Under the open side of a robot's roller deck we need a removable panel that closes the body and keeps fingers away from the outermost roller.

Datum: the robot's middle on the floor, x outward, y along the side. The panel's outside is flush with its neighbours at x = 370. The hatch below ends at z = 472 and the end shells at y = ±311; seams are 2 mm. Crates pass over at z = 608, so stay below 595.

The roller is 50 mm thick, with its axis at x = 324, z = 583. A stop blade, 140 mm wide, slides up and down in the middle at x = 354 to 360; its top never sinks below z = 587. Brackets behind the panel, 4 mm thick, begin at y = ±276, end at z = 586 and take M4 screws at y = ±292, z = 495 and 570. They are welded, so allow for about 0.5 mm of error.

Expect knocks from crates and trolleys. 300 a year.

A flat sheet 618 mm long and 116 high would flutter and leave a gap of almost 20 mm beside the roller. Folding its edges inward cures both. The returns are 18 mm wide, so the upper ones end at x = 352, about 4 mm from the roller.

They can't run the whole length. In the middle they leave 150 mm free for the 140 mm blade, which fills the gap there even when it is down, and the lower ones stop at y = ±272, 4 mm before the brackets. That makes two returns along the top and two along the bottom, with relief cuts at the ends of each bend.

If the upper ones stopped there too, the gap beside the roller would stay 16 to 20 mm wide from y = ±272 to ±309, and a finger would go in. So they run on to y = ±307 and pass 2.5 mm over the brackets. That leaves 4 mm to the end shells, too little for a finger.

The top edge lies at z = 590, 18 mm under a passing crate.

DC01 at 1.5 mm folds cleanly, takes paint well and stands knocks. Four 5.5 mm holes for M4 screws let the panel be shifted 0.75 mm each way to even its seams, more than the brackets' error of 0.5 mm.

CAD program (CadQuery, mm):

```python
"""Side panel. Its outside lies on x = 0 and its lower edge on z = 0; on the robot these are x = 370 and z = 474."""

import cadquery as cq

SKIN = 1.5
SEAM = 2
SEAM_Y = 310  # upright seams between end shells and side panels
PANEL_Y = SEAM_Y - SEAM / 2
COVER_PLAY = 1.5
BAND_TOP = 472
HOOD_Z = BAND_TOP + SEAM
SIDE_PANEL_TOP = 590
PANEL_SCREW_Y = 292
PANEL_SCREW_Z = (495, 570)
RETURN_W, RETURN_Y = 18, (75, 272)  # returns that stiffen the side panels and close the gap to the outer rollers
TOP_RETURN_Y = (75, 307)  # the upper ones pass over the brackets, to keep fingers out at the panel's ends too
SIDES = (1, -1)


def folded(t, r, y0, y1, z, inward):
    """A return from y0 to y1 on the edge at z, t thick and bent to the inside radius r."""
    return (
        cq.Workplane("XZ", origin=(0, y0, 0))
        .moveTo(-RETURN_W, z)
        .lineTo(-(r + t), z)
        .tangentArcPoint((0, z + inward * (r + t)), relative=False)
        .lineTo(0, z + inward * 6)
        .lineTo(-t, z + inward * 6)
        .lineTo(-t, z + inward * (r + t))
        .tangentArcPoint((-(r + t), z + inward * t), relative=False)
        .lineTo(-RETURN_W, z + inward * t)
        .close()
        .extrude(-(y1 - y0))
    )


def side_sheet(height):
    """A side panel on x = 0, with returns that stiffen its lower and upper edges."""
    sheet = cq.Workplane(origin=(-SKIN, 0, 0)).box(SKIN, 2 * PANEL_Y, height, centered=(False, True, False))
    for z, reach in ((0, RETURN_Y), (height, TOP_RETURN_Y)):
        inward = 1 if z == 0 else -1
        for y0, y1 in (reach, (-reach[1], -reach[0])):
            # reliefs at both ends of the bend
            relief = cq.Workplane(origin=(0, (y0 + y1) / 2, z)).box(2 * SKIN, y1 - y0 + 4, 9)
            sheet = sheet.cut(relief).union(folded(SKIN, SKIN, y0, y1, z, inward))
    return sheet


panel = (
    side_sheet(SIDE_PANEL_TOP - HOOD_Z)
    .copyWorkplane(cq.Workplane("YZ"))
    .pushPoints([(s * PANEL_SCREW_Y, z - HOOD_Z) for s in SIDES for z in PANEL_SCREW_Z])
    .hole(4 + COVER_PLAY)
)

result = panel
```
